- One plate for a rover's electric units, to be wired on the bench and lifted in or out whole.
- Datum: the hull's middle.
- It must pass a 340 × 520 hatch with 15 mm corner radii.
- Four rubber mounts below, M6, at (±125, ±135).
- The battery, 168 × 260 and centred, must lift out upward past the fitted plate. Its strap, 254 × 40, lies across the middle.
- Motor leads rise from 28 mm square boxes at (−129, −240) and (129, 240).
- Carries thirteen bought units, 2.1 kg in all, with M4 feet; the largest are 130 × 110 and 114 × 89. Also a 116 × 100 circuit board with M3 holes on 106 × 90. Their places are free.
- Nobody can hold a nut underneath once it is in.
- Vibration from rough ground; dry, warm air. Five a year.

The hatch sets the outline: 330 × 510 passes with 5 mm to spare on every side. It is flat 3 mm 5052 sheet, laser cut, which also spreads the units' heat.

The window is 184 × 276, so the battery comes out with 8 mm all round, and a 262 × 46 cross-slot clears the strap. Beside that slot 34 mm of plate is left on each side to join the two halves. Two opposite corners are notched by 70 × 90, where the motor leads come up.

Thirty 5.4 mm holes take M4 clinch nuts and four 4.2 mm ones take standoffs for the board, so every unit is screwed down from above. These holes are drilled, as pressed-in nuts need a true size. Six slots near the notches hold cable ties.

CAD program (CadQuery, mm):

```python
"""Electronics plate. Carries all the electrics on four rubber mounts."""

import cadquery as cq

BOTH = (1, -1)
CLEAR = {3: 3.4, 4: 4.5, 5: 5.5, 6: 6.6, 8: 9, 10: 11}  # clearance holes
CLINCH_HOLE = {3: 4.2, 4: 5.4, 5: 6.4, 6: 8.7}
BATTERY = (168, 260, 210)
STRAP_W = 40
MOUNT_X = 125
MOUNT_Y = 135
STRAP_X = 115
PLATE_W, PLATE_L, PLATE_T, PLATE_CROP, BATTERY_ROOM = 330, 510, 3, (95, 165), 8
UNITS = {  # centre on the plate, size of the foot, M4 holes in the foot
    "Motor driver": ((3, 200), (114, 89), [(a * 51, b * 38) for a in BOTH for b in BOTH]),
    "Contactor": ((-112, 226), (76, 50), [(-31, 0), (31, 0)]),
    "Bypass diode": ((-132, 184), (56, 20), [(-23, 0), (23, 0)]),
    "Precharge resistor": ((-127, 157), (72, 22), [(-30, 0), (30, 0)]),
    "Charge fuse": ((-76, 171), (22, 56), [(0, -23), (0, 23)]),
    "Ground bar": ((78, 198), (28, 96), [(0, -42), (0, 42)]),
    "Fuse block": ((-129, 77), (60, 100), [(0, -44), (0, 44)]),
    "Converter 12 V": ((-129, -76), (50, 84), [(0, -36), (0, 36)]),
    "Converter 5 V": ((113, 76), (40, 64), [(0, -27), (0, 27)]),
    "Computer": ((-28, -197), (130, 110), [(a * 59, b * 40) for a in BOTH for b in BOTH]),
    "Stop receiver": ((142, -76), (44, 84), [(0, -36), (0, 36)]),
    "Radio receiver": ((149, 76), (28, 60), [(0, -25), (0, 25)]),
    "Inertial unit": ((106, -76), (26, 52), [(0, -21), (0, 21)]),
}
BOARD_AT = (102, -198)
BOARD_HOLES = (106, 90)


def corners(width, length):
    return [(a * width / 2, b * length / 2) for a in BOTH for b in BOTH]


def window(width, length, radius):
    return cq.Workplane("XY").box(width, length, 4 * PLATE_T).edges("|Z").fillet(radius)


UNIT_SCREWS = [(x + u, y + v) for (x, y), _, holes in UNITS.values() for u, v in holes]
BOARD_SCREWS = [(BOARD_AT[0] + u, BOARD_AT[1] + v) for u, v in corners(*BOARD_HOLES)]
TIE_SLOTS = [(x + dx, y) for x, y in ((140, 152), (-140, -152)) for dx in (-14, 0, 14)]

half = [(PLATE_W / 2, -PLATE_L / 2), (PLATE_W / 2, PLATE_CROP[1]), PLATE_CROP, (PLATE_CROP[0], PLATE_L / 2)]
plate = (
    cq.Workplane("XY")
    .polyline(half + [(-x, -y) for x, y in half])
    .close()
    .extrude(-PLATE_T)
    .edges("|Z")
    .fillet(6)
    .cut(window(BATTERY[0] + 2 * BATTERY_ROOM, BATTERY[1] + 2 * BATTERY_ROOM, 8))
    .cut(window(2 * STRAP_X + 32, STRAP_W + 6, 5))
    .pushPoints(TIE_SLOTS)
    .slot2D(12, 4, 90)  # for cable ties
    .cutBlind(-PLATE_T)
    .pushPoints(corners(2 * MOUNT_X, 2 * MOUNT_Y))
    .hole(CLEAR[6])
    .pushPoints(UNIT_SCREWS)
    .hole(CLINCH_HOLE[4])
    .pushPoints(BOARD_SCREWS)
    .hole(CLINCH_HOLE[3])
)

result = plate
```
